Two doors side by side close an opening 1600 wide and 600 high in the flank of a work vehicle's chassis; design one that serves as either. Take the opening's upright centre line and a level line 310 above its lower edge as datum. The hinge axis stands 854 out from the centre line, 12 off the chassis face, with hinges at heights +220 and −220. A flush latch is centred at 90 out and 235 up, bolt upward. Its case is 60 wide and 70 high, the 24 wide bolt stands 16 out of it, and its two M6 screws sit 92 apart on a level line. Rain, spray and knocks are the only loads. We need 48 a year.

A flat sheet can be turned over, so one blank makes both the left and the right door as long as nothing is bent. I laser cut it from 3 mm DC01, which stands knocks without folded edges and takes welded hinges. It weighs 14 kg.

The sheet runs from 3 to 850 out from the centre line, so a pair leaves a gap of 6 in the middle. At 700 high it laps the opening by 40 below, 60 above and 50 at the hinge side, and on these three sides it sheds rain outside the hole. The gap in the middle is open and lets some rain and spray in, so whatever stands behind it must bear the wet. Corners are rounded by 8.

The latch opening is 62 x 72, 1 clear of the case all round. A slot 26 wide goes 16 further up, because the sprung bolt stands out while the latch is put in from the front. Beside it, two 9 mm holes take M6 rivet nuts, as 3 mm of sheet is too thin for a good M6 thread.

CAD program (build123d, mm):

```python
"""Side door."""

from math import radians, sin, tan
from build123d import *

SKIN = 3


def grid(pitch_x, pitch_y, x=0, y=0, columns=2, rows=2):
    return [(x + pitch_x * (i - (columns - 1) / 2), y + pitch_y * (j - (rows - 1) / 2)) for i in range(columns) for j in range(rows)]


def rect(x0, x1, y0, y1, radius=0):
    return [(x0, y0, radius), (x1, y0, radius), (x1, y1, radius), (x0, y1, radius)]


def outline(points):
    """The face inside the corners (x, y), or (x, y, radius) where a corner is rounded."""
    corners = []
    for before, here, after in zip(points[-1:] + points[:-1], points, points[1:] + points[:1]):
        p, radius = Vector(here[:2]), here[2] if len(here) > 2 else 0
        u, v = (Vector(before[:2]) - p).normalized(), (Vector(after[:2]) - p).normalized()
        half = radians(u.get_angle(v)) / 2
        corners.append([p + u * radius / tan(half), p + (u + v).normalized() * (radius / sin(half) - radius), p + v * radius / tan(half)] if radius else [p])
    edges = []
    for corner, following in zip(corners, corners[1:] + corners[:1]):
        if len(corner) == 3:
            edges.append(Edge.make_three_point_arc(*corner))
        if (following[0] - corner[-1]).length > 1e-6:
            edges.append(Edge.make_line(corner[-1], following[0]))
    return Face(Wire(edges))


CHASSIS_LATCH_CUTOUT = [(-36, -31), (36, -31), (36, -13), (52, -13), (52, 13), (36, 13), (36, 31), (-36, 31)]
SIDE_DOOR_T = SKIN
SIDE_DOOR_OUTLINE = rect(3, 850, -350, 350, 8)
SIDE_DOOR_LATCH = [(90 - y, 235 + x) for x, y in CHASSIS_LATCH_CUTOUT]
SIDE_DOOR_NUT_D, SIDE_DOOR_NUT_HOLES = 9, grid(92, 0, 90, 235, rows=1)

with BuildPart() as part:
    with BuildSketch():
        add(outline(SIDE_DOOR_OUTLINE))
        add(outline(SIDE_DOOR_LATCH), mode=Mode.SUBTRACT)
        with Locations(*SIDE_DOOR_NUT_HOLES):
            Circle(SIDE_DOOR_NUT_D / 2, mode=Mode.SUBTRACT)
    extrude(amount=SIDE_DOOR_T)

result = part.part
```
